- Job: hold a ball bearing centrally in the end of a conveyor roller and turn with it.
- Datum: the end face of the roller tube, on the axis.
- Tube: 60 mm outside, with a 56.6 H8 counterbore 12 mm deep. The cup is pressed in to a positive stop.
- Bearing: 6003, 35 mm outside, 10 mm wide, lying 13 to 23 mm inside the datum. Its outer ring turns and must be tight. It needs a stop on its inward side that touches neither the inner ring (22.8 mm across) nor the 17.2 mm shaft.
- Room: a fixed rail stands 7 mm outside the datum; nothing may project beyond the tube's diameter.
- Load: 441 N radially, rotating; up to 1.5 kN with bent stock.
- Coolant and chips. 40,000 a year.

At 40,000 a year a drawn cup beats one cut from solid bar, which would turn most of the metal into chips. The cup is blanked and drawn from 2.28 mm DC01, which takes the two steps with rounded corners.

- Drawing alone does not hold bearing fits. The land, the underside of the flange and the seat are therefore turned in one chucking, so they run true to each other.
- The land is 56.66 mm, 0.06 mm over the counterbore.
- The flange is 59.6 mm across and 2 mm thick. It stops the cup on the tube's end and stays inside the rolling diameter, 5 mm from the rail.
- The seat is 34.985 mm before plating; zinc closes it a little further, for a tight outer ring.
- The floor is faced as the bearing's shoulder. Its 26 mm hole clears the inner ring and the shaft.

The cups are zinc plated loose, before pressing.

The model, in build123d:

```python
"""Bearing cup."""

from build123d import *

ROLLER_D = 60
TUBE_SEAT = 56.6
BEARING_D = 35
CUP_SHEET, CUP_RADIUS = 2.28, 1.5  # restruck corners, so that 1.3 of wall stays behind the turned ones
CUP_FLANGE_D, CUP_FLANGE = 59.6, 2  # lies on the tube's faced end, just under the rolling face
CUP_RECESS, CUP_DEPTH, CUP_HOLE = 12, 25, 26  # step and bearing shoulder below the rim
CUP_DRAWN, CUP_POCKET, CUP_FACING = 57.1, 34.4, 0.2  # land and pocket as drawn, and what is faced off the floor
CUP_LAND = TUBE_SEAT + 0.06  # press fit
CUP_SEAT = BEARING_D - 0.015  # N7 once plated: the turning outer ring of the 6003 is tight


def corners_at(sketch, *places):
    return [sketch.vertices().sort_by_distance(place)[0] for place in places]


def make_drawn_cup(rim_d):
    """The stepped cup as it is drawn; the face of its flange lies on z = 0."""
    t, land, pocket = CUP_SHEET, CUP_DRAWN / 2, CUP_POCKET / 2
    step, floor = -CUP_RECESS, CUP_FACING - CUP_DEPTH
    with BuildPart() as cup:
        with BuildSketch(Plane.XZ) as wall:
            Polygon((0, floor - t), (pocket + t, floor - t), (pocket + t, step - t), (land, step - t), (land, -t), (rim_d, -t),
                    (rim_d, 0), (land - t, 0), (land - t, step), (pocket, step), (pocket, floor), (0, floor), align=None)
            fillet(corners_at(wall, (pocket, floor), (pocket + t, step - t), (land - t, step), (land, -t)), CUP_RADIUS)
            fillet(corners_at(wall, (pocket + t, floor - t), (pocket, step), (land, step - t), (land - t, 0)), CUP_RADIUS + t)
            split(bisect_by=Plane.YZ.offset(rim_d / 2), keep=Keep.BOTTOM)
        revolve(axis=Axis.Z)
    return cup.part


with BuildPart() as cup:
    add(make_drawn_cup(CUP_FLANGE_D))
    with BuildSketch(Plane.XY.offset(-CUP_FLANGE)):
        Circle(ROLLER_D / 2)
        Circle(CUP_LAND / 2, mode=Mode.SUBTRACT)
    extrude(amount=-CUP_RECESS, mode=Mode.SUBTRACT)
    Hole(CUP_SEAT / 2, depth=CUP_DEPTH)
    Hole(CUP_HOLE / 2)  # the shoulder bears on the outer ring only

result = cup.part
```
